Closes the front of a sprayer's chassis around a service opening. Heights are from the chassis floor's top face, y from the middle line.

- The floor ends against its back. A cross bearer runs above it, with its underside at 190 mm.
- Two things slide out at floor level: a battery drawer (y = -216 to -24, 183 mm high) and a control box (y = -21 to 179, 111 mm high).
- When drawn out, the drawer's tail rests on the opening's lower edge. A stop bolt that reaches y = -229, 18 mm up, must catch beside the opening.
- A hatch covers y = -240 to 200 from -10 mm up, on M6 bolts at y = -230 and 190, heights 36 and 169.
- Main switch: body 46 mm square at y = 232, height 126, with M5 screws 33 mm above and below.
- Charging socket: 20 mm thread at y = 232, height 51.
- The tracks start at y = ±300.
- Mud and rain; 300 a year.

Both units leave at floor level, so nothing may stand in the opening. The panel becomes a U, cut from 3 mm S235, and the bearer above closes it once both are welded. It stays flat and needs no folds.

The opening runs from y = -220 to 180. That leaves 4 mm beside the drawer and about 1 mm beside the control box. The stop bolt overlaps the upright by 9 mm, so the drawer cannot run out.

The lower edge reaches 22 mm below the floor's top. The hatch laps it by 10 mm, and the drawer's tail has an edge to lie on. The panel is 560 mm wide, which makes one upright 60 mm and the other 100 mm. The wide one takes the main switch in a 47 mm square window, and the charging socket below it in a 20.4 mm hole.

The hatch's four holes are 6.6 mm, for nuts welded behind. The lower corners are rounded to 10 mm.

The model, in build123d:

```python
"""Front panel.

x is the brief's y. y is the height above the ground, so the floor's top face lies at y = 169. z runs forward from the panel's back.
"""

from build123d import *

BEAM_LOW = 127
FRAME_Y = 280
TUBE = 40
BEARER_H = 30
DECK_Z = 392
DECK_T = 3
HATCH_Y = (-220, 180)
HATCH_SCREW_Z = (205, 338)
SILL = 22
FRAME_TOP, FRAME_LOW = DECK_Z - DECK_T - BEARER_H, BEAM_LOW + TUBE
PANEL_T = 3
TRAY_T = 2
FLOOR_Z = FRAME_LOW + TRAY_T
BREAKER_AT = (232, 295)
BREAKER_BODY = 46
BREAKER_HOLES = 66
CHARGE_AT, CHARGE_D = (BREAKER_AT[0], 220), 20
CLEAR = {3: 3.4, 4: 4.5, 5: 5.5, 6: 6.6, 8: 9, 10: 11}
CUT = Mode.SUBTRACT


def holes(d, points):
    """Holes in the sketch that is being drawn."""
    with Locations(*points):
        Circle(d / 2, mode=CUT)


HATCH_SCREWS = [(y, z) for y in (HATCH_Y[0] - 10, HATCH_Y[1] + 10) for z in HATCH_SCREW_Z]
BREAKER_SCREWS = [(BREAKER_AT[0], BREAKER_AT[1] + s * BREAKER_HOLES / 2) for s in (-1, 1)]

with BuildPart() as panel:
    with BuildSketch() as outline:
        with Locations((0, FRAME_TOP)):
            Rectangle(2 * FRAME_Y, FRAME_TOP - FLOOR_Z + SILL, align=(Align.CENTER, Align.MAX))
        fillet(outline.vertices().group_by(Axis.Y)[0], 10)
        with Locations((HATCH_Y[0], FLOOR_Z)):
            Rectangle(HATCH_Y[1] - HATCH_Y[0], FRAME_TOP, align=Align.MIN, mode=CUT)
        with Locations(BREAKER_AT):
            Rectangle(BREAKER_BODY + 1, BREAKER_BODY + 1, mode=CUT)
        holes(CLEAR[6], HATCH_SCREWS)
        holes(CHARGE_D + 0.4, [CHARGE_AT])
        holes(CLEAR[5], BREAKER_SCREWS)
    extrude(amount=PANEL_T)

result = panel.part
```
